A side door covers a battery bay in a round drone body of 520 mm outer radius, lets the battery's heat out, and opens by hand for each change of pack. The opening spans 37.1 degrees between fixed panels; from the arms' axis, the floor plate (517 mm radius) has its underside at -93 mm and the overhanging roof plate at +90 mm. Two hinges have their pins 18.5 degrees to one side of the middle at 522.6 mm radius, and take M2.5 screws 6.3 mm in from the pin at heights of ±54 and ±66 mm. At the other side three magnets, 17.8 degrees from the middle at heights of 0 and ±45 mm, hold 8 mm keepers glued to the door's back. On that side, 13 degrees from the middle, a notch 30 mm wide in the floor plate's edge lets a finger in behind the door to pull it open. A mesh of 276 x 128 mm is glued behind it. It works in rain near fires, so V-0 is required; 250 are needed a year.

A panel with a single curve needs no mould. PC-ABS V0 sheet of 2.5 mm is routed with all its openings, as a laser would char it and give off toxic fumes, then bent hot to 520 mm radius, and painted.

The door spans 36.8 degrees, which leaves about 1.6 mm at each side. It is 182 mm high: it covers the floor plate's edge and stops 1 mm under the roof plate.

Six louvre slots, in two columns of three, are up to 112 mm wide and 14 mm high. Together they open about 88 cm2 for the battery's heat, and all lie within the mesh. Their rounded corners keep cracks from starting. The columns end short of both sides, so the hinge and keeper zones stay solid. Four 2.9 mm holes take the hinge screws, about 5 mm in from the edge.

The part in FreeCAD (millimetres):

```python
"""Door."""

import FreeCAD as App
import Part
from FreeCAD import Vector
import math

ARM_Z, FRAME_GAP, PLATE_T = 1112, 180, 3
FLOOR_Z, CEILING_Z = ARM_Z - FRAME_GAP / 2, ARM_Z + FRAME_GAP / 2
BELLY_Z = FLOOR_Z - PLATE_T
CLEAR = {2.5: 2.9, 3: 3.4, 4: 4.5, 5: 5.5, 6: 6.6, 8: 9}
BODY_R, WALL = 520, 2.5
PANEL_Z = (BELLY_Z - ARM_Z, CEILING_Z - 1 - ARM_Z)  # about the arms' axis
DOOR_HALF, SEAM = 18.4, 11.5  # degrees
LOUVRE, LOUVRE_ANGLE, LOUVRE_PITCH, LOUVRE_RADII = (112, 14, 65), 8.35, 48, (1.5, 6)
HINGE_Z = 60
HINGE_SCREW = (6.3, 6)
HINGE_AXIS = (BODY_R + 2.4, 13)  # from the hinge post's middle plane
HINGE_OFF = math.degrees(math.atan2(HINGE_AXIS[1], HINGE_AXIS[0]))
HINGE_SCREW_Y = HINGE_AXIS[1] - HINGE_SCREW[0]
ORIGIN, Z_AXIS = Vector(0, 0, 0), Vector(0, 0, 1)


def polar(angle, along, across=0):
    c, s = math.cos(math.radians(angle)), math.sin(math.radians(angle))
    return along * c - across * s, along * s + across * c


def curved(radius, thick, start, end, z0, z1):
    """A piece of a cylinder's wall about z; radius is its outer face."""
    inner = radius - thick
    section = Part.Face(Part.makePolygon([
        Vector(inner, 0, z0),
        Vector(inner, 0, z1),
        Vector(radius, 0, z1),
        Vector(radius, 0, z0),
        Vector(inner, 0, z0),
    ]))
    section.rotate(ORIGIN, Z_AXIS, start)
    return section.revolve(ORIGIN, Z_AXIS, end - start)


HINGE_SCREWS_Z = [side * HINGE_Z + dz for side in (-1, 1) for dz in (-HINGE_SCREW[1], HINGE_SCREW[1])]


def louvre():
    width, height, angle = LOUVRE
    low, high = width / 2, width / 2 - height / math.tan(math.radians(angle))
    slot = Part.Face(Part.makePolygon([
        Vector(0, -low, -height / 2),
        Vector(0, low, -height / 2),
        Vector(0, high, height / 2),
        Vector(0, -high, height / 2),
        Vector(0, -low, -height / 2),
    ])).extrude(Vector(2 * BODY_R, 0, 0))
    for side, radius in ((1, LOUVRE_RADII[1]), (-1, LOUVRE_RADII[0])):
        corners = [e for e in slot.Edges if e.BoundBox.XLength > BODY_R and side * e.CenterOfMass.z > 0]
        slot = slot.makeFillet(radius, corners)
    return slot


LEAF_ANGLE = SEAM + HINGE_OFF - 30  # of the hinges' moving leaves, from the door's middle
LOUVRES = [(side * LOUVRE_ANGLE, row * LOUVRE_PITCH) for side in (-1, 1) for row in (-1, 0, 1)]

door = curved(BODY_R, WALL, -DOOR_HALF, DOOR_HALF, *PANEL_Z)
slot = louvre()
for angle, z in LOUVRES:
    door = door.cut(slot.translated(Vector(0, 0, z)).rotated(ORIGIN, Z_AXIS, angle))
for z in HINGE_SCREWS_Z:
    at = Vector(*polar(LEAF_ANGLE, BODY_R + 1, -HINGE_SCREW_Y), z)
    along = Vector(*polar(LEAF_ANGLE, -1), 0)
    door = door.cut(Part.makeCylinder(CLEAR[2.5] / 2, WALL + 2, at, along))

result = door
Part.show(result)
```
